Under the front edge of a brush cover, a 2.5 mm rubber skirt 980 mm long has to be held flat so that water doesn't creep past it. Find the piece that clamps it. Datum: the cover's front face. The cover's lower lip runs back from there to 25.75 mm, and its seven M4 threads lie 14.75 mm behind the face, 155 mm apart, symmetrical about the middle. The skirt lies against the lip's underside with matching holes.

Only spray and the skirt's own stiffness load it, and the head must stay light. Detergent and rain wet it all day. Skirts are replaced by hand, on the roof. Quantity: 60 a year.

Screw heads alone would dimple the rubber and let it gape over each 155 mm gap. A stiff bar spreads their force, and plain 6061 flat bar, 20 x 2 mm, is a stock size that only needs sawing and drilling.

It is 980 mm long, as long as the skirt. With the holes on its centre line it covers the lip from 4.75 to 24.75 mm behind the face, so it backs nearly the whole lip and never sticks out past either edge. Being symmetrical, it can't be fitted the wrong way round.

At 2 mm thick it weighs only about 0.1 kg. The seven 4.5 mm holes are drilled in a jig, to match the lip's threads, and the bar is anodised against detergent.

CAD program (OpenSCAD, mm):

```openscad
// Skirt strip. The origin is the middle hole, 14.75 mm behind the cover's front face; y runs back from that face. z = 0 is the side against the skirt, and z points down as fitted.

$fn = 96;

CLEAR_4 = 4.5;  // clearance hole
BLADE_L = 980;
STRIP_W = 20;
STRIP_T = 2;
BLADE_SCREWS = 7;
BLADE_PITCH = 155;
BLADE_EDGE = 10;
eps = 0.01;

BLADE_SCREW_X = [for (k = [0 : BLADE_SCREWS - 1]) BLADE_PITCH * (k - (BLADE_SCREWS - 1) / 2)];

module holed_strip(width, t) {
    difference() {
        translate([-BLADE_L / 2, -BLADE_EDGE, 0])
            cube([BLADE_L, width, t]);
        for (x = BLADE_SCREW_X)
            translate([x, 0, -eps])
                cylinder(d = CLEAR_4, h = t + 2 * eps);
    }
}

holed_strip(STRIP_W, STRIP_T);
```
